We need 24 crossbars a year for the trestles of a small belt conveyor that doses glue. Each lies level across the machine, near the floor, and spreads the load of two uprights to two feet. Measure from one end.

The bar fits between two posts whose inner faces are 450 mm apart. Each post has two vertical slots, 30 mm apart, with a 6.2 mm mouth and 3 mm lips. The uprights, 60 mm along the belt by 30 mm, stand on top with their centres at 100 and 350 mm. Two M6 button heads, 30 mm apart along the belt, stand out of each upright's foot and must be held and tightened here.

Two casters hang underneath, centred 90 mm from each end. Their plates are 92 mm long across the machine, with four M6 holes on 30 × 76 mm.

Each foot stands 15 mm beyond the bar's end. On an uneven floor one foot may push up with 481 N.

This bar works in bending: from the foot to the upright is 115 mm, so 481 N makes 481 × 0.115 = 55 N m. A 30 × 60 mm slotted profile in 6063-T6, laid flat, has a section modulus of about 4,300 mm³ at the upright, which gives 55,000 / 4,300 = 13 MPa.

It is sawn square to 450 mm and anodised. Both cores are tapped M6, 20 mm deep, at each end. They are 30 mm apart, like the posts' slots, which catch the screws' heads.

The uprights' screw heads lie in the two top slots. Under each upright two 5.5 mm holes pass through the full 30 mm height, so that a hex key can tighten them from below. The caster plates later cover these holes, so the uprights must be tightened first. The two lower slots match the casters' 30 mm hole spacing, and need no drilling.

CAD program (CadQuery, mm):

```python
"""Foot bar."""

import cadquery as cq

GRID = 30
PROFILE_R = 2
SLOT_MOUTH, SLOT_LIP, SLOT_WIDE, SLOT_SHOULDER, SLOT_FLOOR = 6.2, 3, 16.3, 5.4, 9.75
CORE_D, CORE_TAP, CORNER_VOID, WEB = 5, 20, 3.5, 2
KEY_HOLE = 5.5  # lets a hex key through to a screw head that lies in the slot
STAND_W = 510
FOOT_BAR_L = STAND_W - 2 * GRID
INSIDE_W = 220
RAIL_Y = (INSIDE_W + GRID) / 2
SIDES = (-1, 1)


def profile(cores, width, length):
    """Two cells along x, each round a core hole: a slot in every outer face, and a hollow between the cells."""
    half, face = width / 2, GRID / 2
    floor = SLOT_WIDE / 2 - SLOT_FLOOR + SLOT_SHOULDER
    flank = [(floor, -SLOT_FLOOR), (SLOT_WIDE / 2, -SLOT_SHOULDER), (SLOT_WIDE / 2, -SLOT_LIP), (SLOT_MOUTH / 2, -SLOT_LIP), (SLOT_MOUTH / 2, 1)]
    slot = cq.Workplane("XY").polyline(flank + [(-x, y) for x, y in flank[::-1]]).close().extrude(length)

    body = cq.Workplane("XY").rect(width, GRID).extrude(length).edges("|Z").fillet(PROFILE_R)
    for s in SIDES:
        for x in cores:
            body = body.cut(slot.rotate((0, 0, 0), (0, 0, 1), 90 - 90 * s).translate((x, s * face, 0)))
        body = body.cut(slot.rotate((0, 0, 0), (0, 0, 1), -90 * s).translate((s * half, 0, 0)))

    voids = (
        cq.Workplane("XY")
        .rarray(2 * (half - CORNER_VOID), GRID - 2 * CORNER_VOID, 2, 2)
        .circle(CORNER_VOID / 2)
        .extrude(length)
    )
    core_holes = cq.Workplane("XY").pushPoints([(x, 0) for x in cores]).circle(CORE_D / 2).extrude(length)

    neck, belly = max(cores) - SLOT_WIDE / 2 - WEB, max(cores) - face + SLOT_FLOOR
    quarter = [(belly, floor), (neck, floor + belly - neck), (neck, face - WEB)]
    right = [(x, -y) for x, y in quarter[::-1]] + quarter
    hollow = cq.Workplane("XY").polyline(right + [(-x, -y) for x, y in right]).close().extrude(length)

    return body.cut(voids).cut(core_holes).cut(hollow)


CORES = (-GRID / 2, GRID / 2)

bar = profile(CORES, 2 * GRID, FOOT_BAR_L)

taps = cq.Workplane("XY").pushPoints([(x, 0) for x in CORES]).circle(6 / 2).extrude(CORE_TAP)
bar = bar.cut(taps).cut(taps.translate((0, 0, FOOT_BAR_L - CORE_TAP)))

key_holes = (
    cq.Workplane("XZ", origin=(0, 0, FOOT_BAR_L / 2))
    .rarray(GRID, 2 * RAIL_Y, 2, 2)
    .circle(KEY_HOLE / 2)
    .extrude(GRID / 2, both=True)
)
result = bar.cut(key_holes)
```
